A 20 kg cutting carriage climbs an upright aluminium rail by a pinion with 24 teeth, module 1 and 20 degrees, and this is the rack it climbs. Take the rack's pitch line and the rail's face as datums. The pinion's axis stands 12 mm to the right of the pitch line, square to the rail's face, and its teeth cover 1 to 10 mm above that face. The pinion travels 1,116 mm and can push with 500 N at a stall. A ridge 0.8 mm high on the rail, 11.7 mm left of the pitch line, locates the back, and the rail offers 6 mm of metal to fasten into. A guard sweeps over everything at 12 mm above the rail. Slag and dust fall on it; we need 150 a year.

The ridge and the tooth tips fix the width at 11.7 + 1 = 12.7 mm, which is a stock size of drawn flat. At 9.5 mm thick it passes 2.5 mm under the guard and meets 8.5 mm of the pinion's face.

With the whole 500 N at one tooth's tip, the root sees 6 x 500 x 2.25 / (8.5 x 2.48²) = 130 MPa. Drawn C45 carries that without hardening. Zinc plating keeps rust off.

The length is 416 whole pitches, 1,307 mm, so both ends fall in a tooth gap and the travel has 190 mm to spare. Ten M4 screws hold it, 140 mm apart except for the middle pair. They are countersunk because raised heads would hit the guard. Their 9 mm sinks just fit between back and tooth roots, with about 0.5 mm left at the roots, so the holes are drilled in a jig before the teeth are cut along the edge.

The model, in CadQuery:

```python
"""Rail rack."""

import math
import cadquery as cq

INCH = 25.4
SIDES = (-1, 1)
CLEAR = {3: 3.4, 4: 4.5, 5: 5.5, 6: 6.6, 8: 9}
MODULE = 1
TOOTH = math.pi * MODULE
RACK_W, RACK_T = INCH / 2, INCH * 3 / 8
RACK_BACK, RACK_HOLE_X = MODULE - RACK_W, -6.3
RACK_PITCH = 140
ARM_RACK_SCREWS = [RACK_PITCH * k for k in range(-2, 3)]
RACK_SINK = 9  # for ISO 10642 M4
RAIL_RACK_L = 416 * TOOTH
RAIL_RACK_SCREWS = [s * RAIL_RACK_L / 4 + y for s in SIDES for y in ARM_RACK_SCREWS]

length = RAIL_RACK_L

slope = math.tan(math.radians(20))
root, tip = TOOTH / 4 - 1.25 * MODULE * slope, TOOTH / 4 + MODULE * slope
half = round(length / TOOTH / 2)
flanks = [(x, k * TOOTH + y) for k in range(-half, half) for x, y in
          ((-1.25 * MODULE, root), (MODULE, tip), (MODULE, TOOTH - tip), (-1.25 * MODULE, TOOTH - root))]

rack = (
    cq.Workplane("XY")
    .polyline([(RACK_BACK, -length / 2), (-1.25 * MODULE, -length / 2), *flanks,
               (-1.25 * MODULE, length / 2), (RACK_BACK, length / 2)])
    .close()
    .extrude(RACK_T)
    .faces(">Z").workplane(origin=(0, 0, RACK_T))
    .pushPoints([(RACK_HOLE_X, y) for y in RAIL_RACK_SCREWS])
    .cskHole(CLEAR[4], RACK_SINK, 90)
)

result = rack
```
